Close the top of a folding propeller's hub, so that each blade's pivot is held at both ends.

Use the rotor axis as datum, with x along the two blades. The hub below is 22 mm wide. At x = ±32 stand steel bushes, 6 mm across, on which the blades turn; under each is an M4 thread in the hub. Two 5 mm posts, as tall as the bushes, stand at x = 0, 8.4 mm to either side. Blade roots are 22 mm wide and swing more than 90 degrees each way.

At full speed every blade pulls outward with about 830 N, shared equally by hub and plate. Two screws with 5.5 mm heads at x = ±11.5 fix the hub to the motor, and must go in and out with this plate in place. It spins at 4,800 rpm in rain, so nothing should stick up that needn't. Yearly need: 1,200.

This is a flat link in tension, so I laser-cut it from 3 mm 7075-T6 sheet and drill and countersink the pivot holes in a jig.

The outline is 86 by 22 mm with round ends centred on the pivots. It covers the blade roots' width and leaves no corner for a swinging blade to meet.

The M4 screws are countersunk to lie flush. A 9 mm countersink on a 4.5 mm hole is 2.25 deep, which leaves 0.75 mm of straight hole in 3 mm; in a 2 mm sheet it would break through.

Two windows, 18 by 11 mm, let the hub's screws and their key pass. Between them an 8 mm bridge remains at the middle, and its ends rest on the posts. The 5.5 mm rails beside the windows are the weakest section: 415 N over 2 x 5.5 x 3 = 33 mm² is 13 MPa, far below what 7075 bears.

CAD program (build123d, mm):

```python
"""Hub plate."""

from build123d import *

CLEAR = {2.2: 2.4, 2.5: 2.9, 3: 3.4, 4: 4.5}  # clearance holes, ISO 273
HUB_W = 22
PIVOT_R = 32
HUB_PLATE_T = 3
PIVOT_SINK_D = 9
WINDOW_W = 11
WINDOW_R = (4, 22)

with BuildPart() as plate:
    with BuildSketch():
        SlotCenterToCenter(2 * PIVOT_R, HUB_W)
        with Locations([(side * sum(WINDOW_R) / 2, 0) for side in (-1, 1)]):
            SlotOverall(WINDOW_R[1] - WINDOW_R[0], WINDOW_W, mode=Mode.SUBTRACT)  # a key reaches the hub's screws through these
    extrude(amount=HUB_PLATE_T)
    with Locations((-PIVOT_R, 0, HUB_PLATE_T), (PIVOT_R, 0, HUB_PLATE_T)):
        CounterSinkHole(CLEAR[4] / 2, PIVOT_SINK_D / 2, counter_sink_angle=90)

result = plate.part
```
